Two bogies, one on each side of a pallet robot, rock by 2 degrees on a common axis that this part provides. Measured from the robot's middle, 40 mm collars on the frame hold it from 215 to 234 mm on each side, and each bogie runs on PTFE-lined 40 mm bushes from 234 to 260 and from 312 to 338 mm, followed by a 1 mm shim, 0.5 mm of end play and a 6 mm keeper with one M10 x 30 bolt. Each bogie presses upward with 5.8 kN at 324 mm; a screw with a 5.5 mm dog, horizontal in the left collar at 227.5 mm, must fix the shaft's place, and 500 are needed a year in dusty halls.

One shaft right through beats two stubs: the two bending moments balance inside it, and both bogies share one straight axis. Each is 5.8 kN x (324 - 224.5) mm = 577 N·m, which gives 92 MPa in a 40 mm section.

The lined bushes want a hard, smooth surface, so I saw the piece from hardened shafting and grind it to 39.94 mm. That leaves 0.06 mm of play to slide it through both collars.

The length is 679 mm. Each end stands at 339.5 mm, past the bush, shim and end play, so the keeper tightens against the shaft and never clamps the bogie. The ends are tapped M10 in the soft core, 28 mm deep for the bolt's 24.

A 5.6 mm dimple, 3.5 mm deep before its point, takes the dog. It faces sideways, near the neutral axis of the vertical load, where it weakens the shaft least.

CAD program (build123d, mm):

```python
"""Pivot shaft."""

from functools import cache
from build123d import *

PIVOT_D = 40
PIVOT_PLAY = 0.06
BOGIE_END_PLAY = 0.5
SHIM_T = 1
ARM_Y = 260
ARM_IN = -24
PIVOT_HUB_OUT = 76
BUSH_FLANGE = 2
PLATE = 6
TUB_Y = 215
SIDES = (-1, 1)
UP, DOWN = (Align.CENTER, Align.CENTER, Align.MIN), (Align.CENTER, Align.CENTER, Align.MAX)


def holes(points, diameter, start=-400, end=400):
    """Holes along z in the part that is being built."""
    with Locations(*[(x, y, min(start, end)) for x, y in points]):
        Cylinder(diameter / 2, abs(end - start), align=UP, mode=Mode.SUBTRACT)


COLLAR_L = ARM_Y + ARM_IN - BUSH_FLANGE - TUB_Y
COLLAR_SET_SCREW = (PLATE + COLLAR_L) / 2
SHIM_Y = ARM_Y + PIVOT_HUB_OUT + BUSH_FLANGE
PIVOT_HALF = SHIM_Y + SHIM_T + BOGIE_END_PLAY  # the shims are chosen from 0.5 to 1.5 to suit the welded frame's width
PIVOT_THREAD = 28
PIVOT_CHAMFER = 0.4
DIMPLE_D = 5.6
DIMPLE_DEPTH = 3.5
DIMPLE_POINT = 1.7
DIMPLE = ((PIVOT_D - PIVOT_PLAY) / 2, 0, TUB_Y + COLLAR_SET_SCREW)


@cache
def make_pivot_shaft():
    """The dog of the left collar's set screw stands in its dimple, which sets the shaft's place."""
    d = PIVOT_D - PIVOT_PLAY
    with BuildPart() as shaft:
        Cylinder(d / 2, 2 * PIVOT_HALF)
        chamfer(shaft.edges().filter_by(GeomType.CIRCLE), PIVOT_CHAMFER)
        for s in SIDES:
            holes([(0, 0)], 10, s * (PIVOT_HALF - PIVOT_THREAD), s * PIVOT_HALF)
        with Locations(Plane(DIMPLE, z_dir=(-1, 0, 0)).offset(DIMPLE_DEPTH)):
            Cylinder(DIMPLE_D / 2, DIMPLE_DEPTH, align=DOWN, mode=Mode.SUBTRACT)
            Cone(DIMPLE_D / 2, 0, DIMPLE_POINT, align=UP, mode=Mode.SUBTRACT)
    return shaft.part


result = make_pivot_shaft()
```
